Design the upper end of a push link that lifts the forearm of a foundry manipulator. Datum: the pin's axis and the link's centre plane.

- Pin: 80 mm, in two flanged bushes pressed in from both sides; seat 95 mm, flanges 4 mm thick.
- The forearm's bosses stand 90 mm apart and take the flanges between them.
- When the arm folds, up to 350 mm of the link's length dips into a slot 130 mm wide.
- The rest of the link begins with a plate 126 mm across the slot and 112 mm in the plane of swing. Its face is 445 mm from the pin.
- Load: 290 kN, pushing toward the pin.
- Sand and heat; greased joint.
- 12 a year.

The 126 mm plate would leave only 2 mm a side in the slot, so this piece has to be a slim blade long enough to keep it outside. I flame-cut it from 80 mm S355 plate and grind the faces to 79.6. With two 4 mm flanges that fills 87.6 of the 90 mm gap, 1.2 mm of play a side.

The head is R72 round the 95 bore, which leaves 24.5 mm of metal beside it. That is enough because the load pushes: the force goes straight into the shank and does not pull on the crown. The shank runs from the head to 104 mm at the plate, where the stress is 290,000 / (104 × 79.6) = 35 MPa and 4 mm a side remain for the weld. The bush seat is bored after welding, in line with the link's other eye.

CAD program (FreeCAD, mm):

```python
"""Front link head. The pin's axis is the Z axis and the shank points to +X; one face lies on Z = 0, so the link's centre plane is at Z = 39.8."""

import math

import FreeCAD as App
import Part
from FreeCAD import Vector


def polar(radius, angle):
    return Vector(radius * math.cos(math.radians(angle)), radius * math.sin(math.radians(angle)), 0)


BUSH = {100: (115, 38), 80: (95, 38), 60: (72, 28), 40: (50, 28)}  # case-hardened steel; pin: seat, length under the flange
GROUND = 0.4  # what grinding it flat takes off a plate
BIG_EYE = 72
EYE_T = 80
FRONT_SHANKS = (170, 445)
FRONT_HEAD_T = EYE_T - GROUND

radius = BIG_EYE
shank = FRONT_SHANKS[1]
width = 104
thickness = FRONT_HEAD_T
pin = 80

# The flanks run from the shank's corners tangent to the eye
low = Vector(shank, -width / 2, 0)
high = Vector(shank, width / 2, 0)
tangent = math.degrees(math.atan2(high.y, high.x) + math.acos(radius / high.Length))
upper = polar(radius, tangent)
lower = polar(radius, -tangent)

outline = Part.Wire([
    Part.Arc(upper, polar(radius, 180), lower).toShape(),
    Part.LineSegment(lower, low).toShape(),
    Part.LineSegment(low, high).toShape(),
    Part.LineSegment(high, upper).toShape(),
])
head = Part.Face(outline).extrude(Vector(0, 0, thickness))
bore = Part.makeCylinder(BUSH[pin][0] / 2, thickness + 2, Vector(0, 0, -1))

result = head.cut(bore)
Part.show(result)
```
